This shell closes the hull of a pool robot and carries lid, deck and handle. Datum: floor, midway between the axles; y rearward, z up; mm.

- Hull edge: x ±154, y −166 to 170; crest z 173 at y 62, falling 15.5° forward, 2.2° rearward.
- Hull screws, 4.2, from below: (±116, −92, 190), (±117, 94, 212).
- Deck bosses, Ø7.4, for 3.5 screws: (±77, 68, 248), (±78, 116, 237), (±99.2, 85.5, 244).
- Deck underside, resting on this shell: crest z 260 at y 55, falling 12.5° rearward. Two ribs under it, 2.4 thick, x ±99.2, hold the handle's trunnions down; their tails run back to y 101 at z 244.3.
- Pump outlet and cord clamp pass through under the deck, within x −66 to 68, y 64 to 138.
- Handle: Ø12 trunnions, y 72, z 238, inner ends x ±95; legs 23 thick, x 107.5 to 122; stops 2° forward, 48° back. Rubber pads 9 × 11 × 3 under the trunnions, squeezed 0.8.
- Lid foot: crest z 251 at y 51, falling 16.2° forward. Hinge pins Ø4.4, x ±37 to ±46, y 55, z 264.5. Latch tongue, 58 wide, hooks at y −137, z 198.5.
- Basket, 215 wide, y −126 to 32, lifts out.
- Handle pull 200 N; sun, chlorine; 20,000 a year.

The shell is a large visible skin with many seats, so I mould it in ASA, which stands sun and pool water. Walls are 3 mm, and everything on top opens upward so that the cavity can form it without slides.

The handle's legs drop into pockets whose sloping ends are the stops at 2° and 48°. The saddles leave the trunnions 0.2 mm a side, and a small recess keeps each rubber pad in place. The wall follows pockets and wells on the inside, so they stay closed, though not evenly thick: 3 mm at their floors and at the pockets' ends, about 2.3 mm round the wells, and only 1.2 mm on the outer side of each pocket. The trunnions' inner ends stop the handle sideways before a leg can press on that thin side.

Six wells take the deck's bosses, with the screws coming up from inside. The handle's pull thus runs through the deck into this shell, and leaves by four bosses with 3.45 mm pilot holes for the hull's screws.

The opening is 222 × 168 mm, a few millimetres clear of the basket all round, with a shallow rebate at its edge. A ledge across the front catches the latch's tongue.

The part in FreeCAD (millimetres):

```python
"""Top shell."""

import math

import FreeCAD as App
import Part
from FreeCAD import Vector

WALL = 3
DRAFT = 0.6
PLAY = 0.2  # a side, between mouldings that move on each other
HANDLE_PIVOT = (72, 238)
LID_HINGE = (55, 264.5)
BOSS = {2.9: 6, 3.5: 7.5, 4.2: 9}
PILOT = {2.9: 2.3, 3.5: 2.8, 4.2: 3.3}
CLEAR = {2.9: 3.2, 3.5: 3.9, 4.2: 4.6}
SLOPE = 16.2
SEAM = (62, 173, 15.5, 2.2, 150)
SHOULDER = (51, 251, SLOPE, 17.7, 142)
DECK_LINE = (55, 263, 2, 12.5, 60)
SEAM_PLAN = ((0, -166), (45, -165.5), (85, -163.5), (116, -158.5), (139, -146), (151, -124.5), (153.5, -95), (154, -50),
             (154, 0), (153, 50), (151, 95), (145, 126), (130, 151), (102, 165), (55, 169.5), (0, 170))
SHOULDER_PLAN = ((0, -143), (38, -142.5), (70, -141), (97, -136.5), (116.5, -125.5), (125, -105), (127, -78), (127.5, -40),
                 (127.5, 0), (127.5, 45), (127, 82), (122, 109), (110, 131), (86, 143.5), (46, 147.5), (0, 148))
SHELL_SCREWS = ((-116, -92, 190), (116, -92, 190), (-117, 94, 212), (117, 94, 212))  # x, y, foot of the boss that takes the hull's screw
OPENING, REBATE_W, REBATE_H = (-111, 111, -132, 36), 2.5, 1.2
RIM_SLOTS = ((16, -140), (72, -137.9))  # and their mirror images
HUMP = (-106.5, 106.5, 44, 144.5)
HUMP_FOOT, HUMP_FRONT_R, HUMP_R, HUMP_DRAFT = 222, 4, 32, 1.5
DECK_FRONT = 60
CAP_X, CAP_T, CAP_SCREW_Y, CAP_HEEL_Y = 99.2, 2.4, 85.5, 101  # the ribs under the deck that hold the handle's trunnions down
DECK_SCREWS = ((-77, 68), (77, 68), (-78, 116), (78, 116), (-CAP_X, CAP_SCREW_Y), (CAP_X, CAP_SCREW_Y))
DECK_BOSS_H = 11
HANDLE_FORWARD = 2
HANDLE_BACK = 48
HANDLE_T = 23
HANDLE_OUT = ((121, -20, 0), (123.5, 76, 110), (112, 111, 45), (93, 128, 5), (0, 130.5, 900))  # with the radius of each corner
TRUNNION_D, TRUNNION_END = 12, 95
FRICTION_X, FRICTION_PAD, FRICTION_T, FRICTION_SQUEEZE = 100, (9, 11), 3, 0.8  # rubber under each trunnion
FRICTION_Z = HANDLE_PIVOT[1] - TRUNNION_D / 2 + FRICTION_SQUEEZE - FRICTION_T
BARREL_X = 46
HINGE_PIN_D = 4.4
TONGUE_W = 58
CATCH_Y = -137
CATCH_Z = 198.5


def tan(degrees):
    return math.tan(math.radians(degrees))


def polar(r, degrees, centre=(0, 0)):
    return centre[0] + r * math.cos(math.radians(degrees)), centre[1] + r * math.sin(math.radians(degrees))


def level(line, y, drop=0):
    """Height of a side line at y; drop moves the line inward."""
    crest_y, crest_z, front, rear, r = line
    r -= drop
    turn = math.asin(min(max((y - crest_y) / r, -math.sin(math.radians(front))), math.sin(math.radians(rear))))
    return crest_z - drop - r * (1 - math.cos(turn)) - (y - crest_y - r * math.sin(turn)) * math.tan(turn)


def under(line, drop=0):
    """All that lies below a side line, right across the robot."""
    crest_y, _, front, rear, r = line
    stations = (-260, crest_y - (r - drop) * math.sin(math.radians(front)), crest_y, crest_y + (r - drop) * math.sin(math.radians(rear)), 260)
    a, b, crest, c, d = (Vector(-240, y, level(line, y, drop)) for y in stations)
    sides = Part.makePolygon([b, a, Vector(-240, a.y, -60), Vector(-240, d.y, -60), d, c])
    outline = Part.Wire(sides.Edges + [Part.Arc(c, crest, b).toShape()])
    return Part.Face(outline).extrude(Vector(480, 0, 0))


def ring(half, inset=0):
    """The whole plan from its half, moved inward by inset."""
    points = [Vector(x, y, 0) for x, y in (*((-x, y) for x, y in half[:0:-1]), *half[:-1])]
    out = []
    for before, here, after in zip(points[-1:] + points, points, points[1:] + points[:1]):
        way = (here - before) * (1 / (here - before).Length ** 2) + (after - here) * (1 / (after - here).Length ** 2)
        out.append(here + Vector(-way.y, way.x, 0).normalize() * inset)
    return out


def skin(low, high, heights):
    """The smooth wall whose straight lines join two rings of points, run on to two heights."""
    spacing = [0.0]
    for a, b in zip(low, low[1:] + low[:1]):
        spacing.append(spacing[-1] + (b - a).Length)
    ends = []
    for z in heights:
        points = [a + (b - a) * ((z - a.z) / (b.z - a.z)) for a, b in zip(low, high)]
        curve = Part.BSplineCurve()
        curve.interpolate(Points=points, PeriodicFlag=True, Parameters=spacing)
        ends.append(Part.Wire([curve.toShape()]))
    return Part.makeLoft(ends, True, True)


def lifted(plan, line, inset):
    """A ring of the plan, each point at the height of the side line over its station."""
    return [Vector(p.x, p.y, level(line, q.y)) for p, q in zip(ring(plan, inset), ring(plan))]


def rounded(plan, radii, z, inset, least):
    """Rectangle x0, x1, y0, y1 at height z; radii: one, or those of the front and rear corners."""
    x0, x1, y0, y1 = plan
    x0, x1, y0, y1 = x0 + inset, x1 - inset, y0 + inset, y1 - inset
    front, rear = radii if isinstance(radii, tuple) else (radii, radii)
    front, rear = max(front - inset, least), max(rear - inset, least)
    corners = ((x0 + front, y0 + front, front, 180), (x1 - front, y0 + front, front, 270),
               (x1 - rear, y1 - rear, rear, 0), (x0 + rear, y1 - rear, rear, 90))
    arcs = [Part.makeCircle(r, Vector(x, y, z), Vector(0, 0, 1), angle, angle + 90) for x, y, r, angle in corners]
    edges = []
    for arc, after in zip(arcs, arcs[1:] + arcs[:1]):
        edges += [arc, Part.makeLine(arc.valueAt(arc.LastParameter), after.valueAt(after.FirstParameter))]
    return Part.Wire(edges)


def around(x, y, w, l):
    return x - w / 2, x + w / 2, y - l / 2, y + l / 2


def pad(plan, radii, start, end, inset=0, draft=DRAFT):
    """Rounded block from z = start to end; it narrows on the way by the draft, or widens if that is negative."""
    lost = abs(end - start) * tan(draft)
    if draft < 0:
        return pad(plan, radii, end, start, inset + lost, -draft)
    return Part.makeLoft([rounded(plan, radii, start, inset, lost + 0.2), rounded(plan, radii, end, inset + lost, 0.2)], True, True)


def hole(x, y, d, start, end, draft):
    """Cored hole, its mouth at start: diameter d there, narrowing toward end by the draft."""
    height = abs(end - start)
    way = Vector(0, 0, 1 if end > start else -1)
    if draft:
        return Part.makeCone(d / 2, d / 2 - height * tan(draft), height, Vector(x, y, start), way)
    return Part.makeCylinder(d / 2, height, Vector(x, y, start), way)


def rim(shape, z):
    """The top edges of the walls that rise through height z."""
    return [edge for face in shape.Faces if face.BoundBox.ZMin < z for edge in face.Edges if edge.BoundBox.ZMin > z]


def across(points, x0, x1, spread=0):
    """A (y, z) outline drawn from x0 to x1; with spread, its ends stand out by that angle toward the top."""
    top = max(z for _, z in points)
    low, high = min(z for _, z in points) - 1, top + 1
    front, back = min(y for y, _ in points) - 1, max(y for y, _ in points) + 1
    outline = [Vector(x0 - 1, y, z) for y, z in points]
    bar = Part.Face(Part.makePolygon(outline + outline[:1])).extrude(Vector(x1 - x0 + 2, 0, 0))
    ends = [Vector(x + way * (z - top) * tan(spread), front, z)
            for x, way, z in ((x0, -1, low), (x1, 1, low), (x1, 1, high), (x0, -1, high))]
    return bar.common(Part.Face(Part.makePolygon(ends + ends[:1])).extrude(Vector(0, back - front, 0)))


def shell_body(inset=0):
    """The shell's outer form with its hump, or with inset the room in it, not yet cut at the seam."""
    low, high = lifted(SEAM_PLAN, SEAM, 1.06 * inset), lifted(SHOULDER_PLAN, SHOULDER, 1.06 * inset)
    body = skin(low, high, (108 - inset, SHOULDER[1] + 4)).common(under(SHOULDER, inset)).Solids[0]
    body = body.makeFillet(WALL / 2 if inset else 2.5, rim(body, SEAM[1]))
    hump = pad(HUMP, (HUMP_FRONT_R + 0.6 * inset, HUMP_R), HUMP_FOOT, DECK_LINE[1] + 2, inset, HUMP_DRAFT)
    hump = hump.common(under(DECK_LINE, WALL + inset)).Solids[0]
    if inset:
        hump = hump.makeFillet(WALL / 2, rim(hump, HUMP_FOOT + 1))
    return body.fuse(hump)


def handle_pocket(way, grow=0):
    """Room for the foot of one handle leg and for its trunnion; the ends of the pocket are the handle's stops."""
    y, z = HANDLE_PIVOT
    r, top = HANDLE_T / 2 + PLAY + grow, DECK_LINE[1] + 8
    heel = polar(r, -HANDLE_BACK, HANDLE_PIVOT)
    toe = polar(r, 180 + HANDLE_FORWARD, HANDLE_PIVOT)
    floor = z - r - 0.5
    foot = ((toe[0] - (top - toe[1]) * tan(HANDLE_FORWARD), top), (toe[0] + (toe[1] - floor) * tan(HANDLE_FORWARD), floor),
            (heel[0] - (heel[1] - floor) * tan(HANDLE_BACK), floor), (heel[0] + (top - heel[1]) * tan(HANDLE_BACK), top))
    half = TRUNNION_D / 2 + PLAY + grow
    wide = half + (top - z + half) * tan(DRAFT)
    bed = FRICTION_Z - grow if grow else z - half
    saddle = ((y - wide, top), (y - half, bed), (y + half, bed), (y + wide, top))
    inner, outer = HUMP[1] - 0.1 - grow, HANDLE_OUT[0][0] + 1.8 + 0.4 * grow
    return [across(foot, *sorted((way * inner, way * outer)), DRAFT), across(saddle, *sorted((way * (TRUNNION_END - 1 - grow), way * (inner + 3))), DRAFT)]


def deck_boss_z(y):
    return round(level(DECK_LINE, y, WALL) - DECK_BOSS_H)


def cap_trench(way, grow=0):
    """Room in the shell for the tail of one of the deck's ribs."""
    plan = (way * CAP_X - CAP_T / 2 - PLAY, way * CAP_X + CAP_T / 2 + PLAY, HANDLE_PIVOT[0], CAP_HEEL_Y + 0.5)
    return pad(plan, 0.6, deck_boss_z(CAP_SCREW_Y) - 1.25 * grow, DECK_LINE[1], -grow, -DRAFT)


hinge_y, hinge_z = LID_HINGE
room = shell_body(WALL)
# Walls stay round the handle's pockets, the wells for the deck's bosses and the screw bosses
for wall in [*handle_pocket(-1, WALL), *handle_pocket(1, WALL), cap_trench(-1, 0.8 * WALL), cap_trench(1, 0.8 * WALL)]:
    room = room.cut(wall)
for x, y in DECK_SCREWS:
    room = room.cut(hole(x, y, BOSS[3.5] + 4.8, deck_boss_z(y) - WALL, DECK_LINE[1], -DRAFT))
for x, y, foot in SHELL_SCREWS:
    room = room.cut(hole(x, y, BOSS[4.2] - 0.4, foot, level(SHOULDER, y) + 2, -0.5))

shell = shell_body().cut(room).cut(under(SEAM))
for pocket in [*handle_pocket(-1), *handle_pocket(1), cap_trench(-1), cap_trench(1)]:
    shell = shell.cut(pocket)
for x in (-FRICTION_X, FRICTION_X):
    shell = shell.cut(pad(around(x, HANDLE_PIVOT[0], *FRICTION_PAD), 0.8, FRICTION_Z, HANDLE_PIVOT[1], -PLAY, -DRAFT))
for x, y in DECK_SCREWS:
    shell = shell.cut(hole(x, y, BOSS[3.5] + 0.3, deck_boss_z(y), DECK_LINE[1], -DRAFT))
    shell = shell.cut(hole(x, y, CLEAR[3.5], deck_boss_z(y), deck_boss_z(y) - WALL, 0))
for x, y, foot in SHELL_SCREWS:
    shell = shell.cut(hole(x, y, PILOT[4.2] + 0.15, foot, min(level(SHOULDER, y) - 4, HANDLE_PIVOT[1]), 0.5))
# Opening for the basket with its rebate, slots in the front rim, the catch for the latch, and the window under the deck
shell = shell.cut(pad(OPENING, (42, 8), SHOULDER[1] + 5, 196, draft=1))
rebate = pad((*OPENING[:3], OPENING[3] - 1), (42, 8), 196, SHOULDER[1] + 5, -REBATE_W, -DRAFT)
shell = shell.cut(rebate.cut(under(SHOULDER, REBATE_H)))
for x, y in RIM_SLOTS:
    for way in (-1, 1):
        shell = shell.cut(pad(around(way * x, y, 7, 1.4), 0.6, level(SHOULDER, y) - 0.9, level(SHOULDER, y) + 1, draft=-2))
shell = shell.fuse(pad(around(0, CATCH_Y - 1, TONGUE_W + 1, 4.4), 0.5, CATCH_Z + 1.6, CATCH_Z))
shell = shell.cut(across(((CATCH_Y, CATCH_Z - 1), (CATCH_Y, CATCH_Z + 1.2), (CATCH_Y - 2.4, CATCH_Z + 7), (OPENING[2] + 6, CATCH_Z + 9),
                          (OPENING[2] + 6, CATCH_Z - 1)),
                         -TONGUE_W / 2 - 1.5, TONGUE_W / 2 + 1.5, 1))
shell = shell.cut(pad((-67, 69.5, DECK_FRONT + 3, 139), 6, DECK_LINE[1], 238))
# Saddles under the lid's hinge pins
for way in (-1, 1):
    shell = shell.fuse(pad(around(way * (BARREL_X - 5), hinge_y, 8, 4), 0.6, DECK_LINE[1] - WALL - 1, hinge_z - HINGE_PIN_D / 2 - PLAY))

result = shell.removeSplitter()
Part.show(result)
```
